- Joins a stepper motor's shaft to a ball screw, without play, so that steps become travel.
- Datum: the coupling's middle, on the axis.
- Motor shaft: 8 mm, its tip 3 mm short of the middle.
- Screw end: 8 mm, its tip 0.5 mm short of the middle on the other side.
- Torque 1.3 N m at most, up to 600 rpm, both ways. No thrust passes.
- The motor is still loose when the coupling is fitted, and may shift to line up with the screw.
- Either shaft must come free with a hand tool while the other stays held.
- Room: the motor's plate is 18 mm away on one side, a lock nut 20.7 mm on the other, and the base 20 mm below the axis.
- 3,000 a year, indoors.

The motor can line itself up, so the coupling need not flex. A rigid one-piece clamp has no play and is simple to make: 6061-T6, 20 mm across and 24 mm long, turned and reamed to 8 mm in one chucking.

A 0.6 mm slit along one side lets it close. A cross slit at the middle, through half the section, frees a separate jaw for each shaft, and each jaw has its own M2.5 screw, 6 mm from the middle. One shaft can thus be released alone.

To hold 1.3 N m at a friction of 0.15, a jaw must press with 1,300 / (0.15 x 8) = 1,080 N. Even without the help of the jaw's leverage, that is 320 MPa on the screw's 3.4 mm², within an ordinary cap screw's strength.

The screws sit 6.6 mm off the axis, which leaves 1.25 mm between their clearance holes and the bore, and 0.65 mm at the corner of the heads' seats.

CAD program (OpenSCAD, mm):

```openscad
// Coupling. The lengthwise slit lies toward -x; the cross slit frees one jaw for each shaft.

$fn = 96;

LEAD_IN = 0.5;  // mouths of bores, ends of shafts
CLEAR = 2.7;  // clearance hole of an M2.5 screw
DRIVE_END = 8;
COUPLING = 20;
COUPLING_LENGTH = 24;
SLIT = 0.6;
CLAMP_X = -6.6;
CLAMP_Z = 6;
CLAMP_SEAT = 2.2;
CLAMP_HEAD_BORE = 5;
SIDES = [-1, 1];

r = COUPLING / 2;
eps = 0.01;

module body() {
    bore = DRIVE_END / 2;
    end = COUPLING_LENGTH / 2;
    rotate_extrude()
        polygon([
            [bore + LEAD_IN, -end],
            [r - LEAD_IN, -end],
            [r, -end + LEAD_IN],
            [r, end - LEAD_IN],
            [r - LEAD_IN, end],
            [bore + LEAD_IN, end],
            [bore, end - LEAD_IN],
            [bore, -end + LEAD_IN]
        ]);
}

// Screw along +z: tapped below the origin, clearance and head bore above
module clamp_screw() {
    translate([0, 0, -r])
        cylinder(h = r + eps, r = 1.25);
    cylinder(h = r, d = CLEAR);
    translate([0, 0, CLAMP_SEAT])
        cylinder(h = r, d = CLAMP_HEAD_BORE);
}

difference() {
    body();

    // Lengthwise slit
    translate([-r - eps, -SLIT / 2, -COUPLING_LENGTH / 2 - eps])
        cube([r + eps, SLIT, COUPLING_LENGTH + 2 * eps]);

    // Cross slit
    translate([-r - eps, 0, -SLIT / 2])
        cube([COUPLING + 2 * eps, r + eps, SLIT]);

    for (side = SIDES)
        translate([CLAMP_X, 0, side * CLAMP_Z])
            rotate([-90, 0, 0])
                clamp_screw();
}
```
